This pipe takes refrigerant vapour from a cooler to a screw compressor on rubber pads. Origin: the hole's centre on top of the cooler. x runs toward the compressor, y across the machine, z up; mm.

- Cooler: hole of 28.1 through an 8 mm wall, facing up.
- Compressor: brazing socket of 28.1, 20 deep, facing up, mouth at (1642, 1117, −322.5).
- Clamps for a 28 pipe: at (692.5, 0, 290.5) along x, and at (1642, 777, 290.5) along y.
- An insulated vessel below the second clamp's run reaches up to z = 186.
- Sensor cables fill the space above the socket from y = 1100 on, between z = −60 and 35.
- A temperature bulb 80 long lies on a straight, level length centred at x = 100.
- Relief pressure 16 bar. The compressor may rock 1 mm sideways.
- Yearly number: 60.

Between its two brazed ends the pipe is one piece of 28 × 1.5 mm copper, bent over a mandrel, about 3.55 m long. Every joint saved is one that can't leak. At 16 bar the wall sees 1.6 × 28 / 3 = 15 MPa.

It rises from the cooler to the clamps' height, runs along and then across, and drops to the compressor. At that height it passes about 90 mm above the insulated vessel.

It drops 130 mm short of the socket's axis, which leaves about 100 mm to the sensor cables. Two 45° bends below them bring it back over the socket.

All bends have a radius of 56 mm. The first ends at x = 56, just before the bulb begins at x = 60.

The drop of some 610 mm also gives way when the compressor rocks: 1 mm sideways costs about 3 × 120,000 × 28 × 1 / 610² = 27 MPa.

CAD program (build123d, mm):

```python
"""Right vapour pipe. The origin is its end in the cooler, 20 below the brief's; x and y run the opposite way to the brief's, z is up in both."""

from build123d import *

COPPER_WALL = 1.5
COMPRESSOR_X, COMPRESSOR_Y, COMPRESSOR_Z = {1: 1500, -1: -465}, -700, 562
ECO_PORT, UNION_REACH, UNION_HIGH = (-82, 180, -145), 45, 60
ECO_X = 3060
ECO_Z = 690
ECO_D = 219
ECO_VAPOUR_Y = 642
VAPOUR_D = 28
VAPOUR_Z = 1090
VAPOUR_OFFSET, VAPOUR_TAIL = 130, 100
SOCKET = 20
CUT = Mode.SUBTRACT


def bent_tube(points, d, wall, radius):
    """A tube along the points, with the first one at the origin."""
    points = [Vector(p) - Vector(points[0]) for p in points]
    with BuildLine() as path:
        FilletPolyline(*points, radius=radius)
    with BuildSketch(Plane(points[0], z_dir=points[1])) as section:
        Circle(d / 2)
        Circle(d / 2 - wall, mode=CUT)
    sweep(section.sketch, path.wire())


def vapour_route(s):
    """Economiser to the compressor's middle port; it comes down clear of the sensors' cables."""
    x, y, z = Vector(COMPRESSOR_X[s], COMPRESSOR_Y, COMPRESSOR_Z) + ECO_PORT + Vector(0, UNION_REACH, UNION_HIGH - SOCKET)
    return [(s * ECO_X, ECO_VAPOUR_Y, ECO_Z + ECO_D / 2 - SOCKET), (s * ECO_X, ECO_VAPOUR_Y, VAPOUR_Z), (x, ECO_VAPOUR_Y, VAPOUR_Z),
            (x, y + VAPOUR_OFFSET, VAPOUR_Z), (x, y + VAPOUR_OFFSET, z + VAPOUR_TAIL + VAPOUR_OFFSET), (x, y, z + VAPOUR_TAIL), (x, y, z)]


s = 1
points = vapour_route(s)
d = VAPOUR_D
wall = COPPER_WALL
radius = 2 * VAPOUR_D

with BuildPart() as piece:
    bent_tube(points, d, wall, radius)

result = piece.part
```
